A vacuum capacitor's live end, at 316 V peak and 13.56 MHz, lies 4 mm behind a wall with 3.8 mm vents, and a wire or thin tool poked through them must not touch metal. The live metal is 55 mm in diameter and 34.5 mm long, followed by a ceramic waist 49.5 mm across; on its end face a strap, a coil lug and their M6 screw stand 10.6 mm high, and both conductors leave on the side away from the vents. The guard sits in warm fan air, must come off without tools when the capacitor is changed, and is needed 300 times a year.

A stretched sleeve insulates the live end and needs no fixing in a 4 mm gap. It is cut from silicone tube, which stretches, insulates and bears the warm air.

- **Bore:** 54 mm, 1 mm less than the capacitor. The 2 % stretch holds it, and it still pulls off by hand.
- **Wall:** 1.5 mm, which leaves 2.5 mm between sleeve and vents for air.
- **Length:** it reaches 50 mm back from the end face, past the 34.5 mm of live metal and 15.5 mm over the ceramic.
- **Slanted end:** cut at 25°. On the vents' side it stands about 13 mm past the end face and so hides the 10.6 mm stack of lug and screw. On the other side it falls short by as much, which leaves the way free for strap and coil.

One straight cut and one slanted cut make it, so there is no mould to pay for.

The part in OpenSCAD (millimetres):

```openscad
// Capacitor shroud. Stretched over the load capacitor's live end, which lies behind the vents; its slanted end overhangs on their side.

$fn = 180;

CAP_D = 55;
SHROUD_BORE = CAP_D - 1;
SHROUD_WALL = 1.5;
SHROUD_L = 50;
SHROUD_SLANT = 25;
eps = 0.01;

module shroud() {
    difference() {
        translate([0, 0, -SHROUD_L])
            cylinder(d = SHROUD_BORE + 2 * SHROUD_WALL, h = 2 * SHROUD_L);

        translate([0, 0, -SHROUD_L - eps])
            cylinder(d = SHROUD_BORE, h = 2 * SHROUD_L + 2 * eps);

        // slanted end
        rotate([-SHROUD_SLANT, 0, 0])
            translate([-SHROUD_L, -SHROUD_L, 0])
                cube(2 * SHROUD_L);
    }
}

shroud();
```
